A thin steel tube, 17.96 mm outside, runs through a robot joint and must be held at its front end, where it turns with the output. The holder sits in a recess 36 mm across. From the recess's floor, the flange's face is at 1.6 mm and the underside of the tube's collar at 2.9. Below the floor, 2.8 mm down, a carrier has four M2 threads every 90° from 74° on a 29 mm circle. The screws into them also keep the flange clamped while customers change a link. On the same circle customers fix and refix a cable clamp with M2 screws at 20, 33, 124, 200, 213 and 304°. It is in plain view, indoors. Yearly volume is 1,000.

Customers will use the clamp's threads again and again, and they can only be 2.9 mm deep. In aluminium they would wear, so I choose stainless 303, which cuts freely and needs no finish where it shows. Stainless screws can seize in it, so the clamp's must be of plated steel.

It is a plain turned disc: 35.97 mm outside to centre in the recess, an 18 mm bore to bond the tube in, and 2.9 mm thick so that the collar rests on its front.

The four fixing holes have counterbores 4 mm wide and 1.3 deep. Low screw heads then lie flush, and 1.6 mm of steel stays under them. The six clamp holes are tapped right through, which gives them all the thread there is. Those at 20 and 33° are only 3.3 mm apart, as are those at 200 and 213°, and an M2 cap screw's head is 3.8 wide: only one hole of each two can take a screw at a time. Chamfers at both ends of the outside lead it into the recess and break the edge that hands touch.

The part in FreeCAD (millimetres):

```python
"""Hub, with its front toward +z. The recess's floor is at z = 50.6."""

import FreeCAD as App
import Part
from FreeCAD import Vector

BREAK = 0.15  # broken edge at a hole's mouth
EDGE = 0.2
LEAD = 0.3  # lead-in chamfer
PILOT = 0.03  # play of a spigot, off the shaft
CLEARANCE = {2: 2.2, 2.5: 2.7, 3: 3.2}  # ISO 273 fine
M2_CBORE_D = 4
HUB_D, HUB_Z = 36, 53.5
HUB_BASE_Z = 50.6
HUB_PCD = 29
HUB_SCREW_AT = [74 + 90 * k for k in range(4)]
HUB_HOLE_AT = [a + half for a in (20, 33, 124) for half in (0, 180)]  # M2, for a cable clamp
HUB_CBORE_H = 1.3
TUBE_D = 18


def spaced(pcd, angles, z=0):
    """Places on a pitch circle."""
    return [App.Placement(Vector(0, 0, 0), App.Rotation(Vector(0, 0, 1), a))
            * App.Placement(Vector(pcd / 2, 0, z), App.Rotation()) for a in angles]


def corners(outline):
    """The points in the XZ plane of an outline of (diameter, z) or (diameter, z, chamfer)."""
    plain, points = [Vector(p[0] / 2, 0, p[1]) for p in outline], []
    for k, p in enumerate(outline):
        here, beside = plain[k], (plain[k - 1], plain[(k + 1) % len(plain)])
        points += [here + (q - here).normalize() * p[2] for q in beside] if len(p) > 2 else [here]
    return points


def revolved(outline):
    points = corners(outline)
    face = Part.Face(Part.makePolygon(points + points[:1]))
    return face.revolve(Vector(0, 0, 0), Vector(0, 0, 1), 360)


def hole(profile):
    """profile: (diameter, depth) from the mouth inward."""
    return revolved([(0, 0), *((d, -h) for d, h in profile), (0, -profile[-1][1])])


def mouth_of(d, chamfer):
    return [(d + 2 * chamfer, 0), (d, chamfer)] if chamfer else [(d, 0)]


def through_hole(d, depth, chamfer=0):
    return hole([*mouth_of(d, chamfer), (d, depth)])


def counterbored_hole(screw, d, head, depth, chamfer=0):
    return hole([*mouth_of(d, chamfer), (d, head), (CLEARANCE[screw], head), (CLEARANCE[screw], depth)])


HUB = [(TUBE_D, HUB_BASE_Z, EDGE), (HUB_D - PILOT, HUB_BASE_Z, LEAD), (HUB_D - PILOT, HUB_Z, EDGE), (TUBE_D, HUB_Z, LEAD)]

hub = revolved(HUB)
screw_hole = counterbored_hole(2, M2_CBORE_D, HUB_CBORE_H, HUB_Z - HUB_BASE_Z, BREAK)
clamp_hole = through_hole(2, HUB_Z - HUB_BASE_Z, BREAK)
for place in spaced(HUB_PCD, HUB_SCREW_AT, HUB_Z):
    hub = hub.cut(screw_hole.transformed(place.toMatrix()))
for place in spaced(HUB_PCD, HUB_HOLE_AT, HUB_Z):
    hub = hub.cut(clamp_hole.transformed(place.toMatrix()))

result = hub.removeSplitter()
Part.show(result)
```
